- Job: stiffen the corner between an upright plate and the foot plate welded to it, under the table hinge of a stone saw. Two ribs share each corner, one at each side edge.
- Datum: the inside corner; out from the upright, and up from the foot plate.
- The upright rises 255 mm. The foot plate is 25 mm thick, 200 mm wide and reaches 115 mm out.
- A levelling foot pushes up on the foot plate 65 mm out, with up to 16 kN if the floor is uneven.
- A hinge pin lies 115 mm out and 195 mm up, parallel to the corner. It is drawn out sideways past the rib, with a head and washer up to 60 mm across.
- Wet slurry all round.
- 100 a year.

Without ribs the foot plate bends at its root with 16 kN x 65 mm, about 50 MPa, all through one weld. Two ribs take it over their height at the upright. Each sees 8 kN x 65 mm on a section 12 mm thick and 235 mm high, about 4.7 MPa.

The pin sets the outline. A rectangular rib as wide as the foot plate would stand in its path. The rib is therefore 40 mm wide at the top and slopes to 105 mm out at a height of 60 mm. The sloped edge passes 52 mm from the pin's axis, leaving 22 mm round the largest washer. The foot stops 10 mm short of the plate's edge, which leaves room for a weld.

It is cut by laser from S355 plate, welded in and galvanised with the base. A flat rib has no hand.

Its inner corner is cut off by 20 mm each way. A square corner would foul the fillet weld between upright and foot plate, and dam zinc and slurry there. The cut leaves 235 mm of the 255 mm at the upright, and the stress stays under 5 MPa.

The model, in CadQuery:

```python
"""Hinge rib, placed as in the saw: the inside corner is at y = -15, z = 65; out from the upright is -y, and up is +z. x = 0 is the middle of its thickness."""

import cadquery as cq

BASE_Z = 40
FOOT_PLATE = 25
HINGE_Y = -130
HINGE_BACK = (200, 15, 280)
HINGE_RIB = 12
SNIPE = 20  # clears the fillet weld in the corner, and lets zinc and slurry through

y, z0, z1 = -HINGE_BACK[1], BASE_Z + FOOT_PLATE, BASE_Z + HINGE_BACK[2]
rib = (
    cq.Workplane("YZ")
    .polyline([(y, z0 + SNIPE), (y, z1), (y - 40, z1), (HINGE_Y + 10, z0 + 60), (HINGE_Y + 10, z0), (y - SNIPE, z0)])
    .close()
    .extrude(HINGE_RIB / 2, both=True)
)

result = rib
```
